Two pins carry each door of a cabinet, one at the foot and one at the head. Each is fixed to the door's end and turns in a leaf on the frame.
- Door end: a 4 mm steel plate with a 5.2 mm hole, over an aluminium strip tapped M5, 14 mm deep. The pin must also clamp the plate to the strip.
- Leaf: 5 mm thick, bore 8 mm.
- At the foot a 1 mm washer lies between plate and leaf and carries the door's 4 kg. The deck closes the bore from below, and the pin must not rest on it.
- At the head the gap between plate and leaf is 1.5 mm. This pin goes in last, from above, through the leaf, and may not stand out of it.
- Side load: 450 N on the lower pin when the open door is pushed against its stop.
- Two doors a cabinet make 2,000 pins a year. Indoors.

Because the upper pin is fitted through its own leaf, the journal has to be the screw's head. That makes it a shoulder screw with a slot in its end, 1.5 mm wide and 1.6 mm deep. It is turned from 11SMnPb30, which cuts cleanly, then slotted by milling and zinc plated.

The head is 7.85 mm in diameter for the 8 mm bore, and 5.5 mm long. At the foot, washer and leaf make 6 mm, so it ends 0.5 mm above the deck and the weight stays on the washer. At the head it ends 1 mm below the leaf's top.

The shank is 14 mm long: 4 mm in the plate and 10 mm in the strip, twice the M5 diameter. A relief of 3.9 x 2 mm under the head lets the shoulder seat flat.

The side load acts about 3.25 mm from that shoulder. A clamping force above 450 x 3.25/3.9 = 375 N keeps it from tipping, but it must not slide on the plate either. At a friction of 0.15 that takes 450/0.15 = 3,000 N, or about 0.2 x 3,000 N x 5 mm = 3 Nm on the slot. With the twist of tightening, the relief then bears about 340 MPa; cold-drawn 11SMnPb30 yields above 400 MPa. The thread is set with thread lock, because friction in the leaf tries to unscrew the pin as the door swings.

The model, in OpenSCAD:

```openscad
// Hinge pin.

$fn = 96;

PIN_PORT_D = 5;
// slotted shoulder screws
PIN_D = 8;
PIN_L = 5.5;
PIN_SHANK = 14;
PIN_PLAY = 0.15;
PIN_LEAD = 0.5;
PIN_SLOT = [1.5, 1.6];  // width, depth
PIN_RELIEF = [3.9, 2];  // diameter, length

eps = 0.01;

// Half section of the turned piece, with a lead chamfer at both ends.
module half_section() {
    head_r = (PIN_D - PIN_PLAY) / 2;
    relief_r = PIN_RELIEF[0] / 2;
    shank_r = PIN_PORT_D / 2;

    polygon([
        [0, -PIN_L],
        [head_r - PIN_LEAD, -PIN_L],
        [head_r, -PIN_L + PIN_LEAD],
        [head_r, 0],
        [relief_r, 0],
        [relief_r, PIN_RELIEF[1]],
        [shank_r, PIN_RELIEF[1]],
        [shank_r, PIN_SHANK - PIN_LEAD],
        [shank_r - PIN_LEAD, PIN_SHANK],
        [0, PIN_SHANK]
    ]);
}

// Its head is the journal, and clamps the door's steel plate to the aluminium strip.
module hinge_pin() {
    difference() {
        rotate_extrude() half_section();
        translate([-PIN_D, -PIN_SLOT[0] / 2, -PIN_L - eps])
            cube([2 * PIN_D, PIN_SLOT[0], PIN_SLOT[1] + eps]);
    }
}

hinge_pin();
```
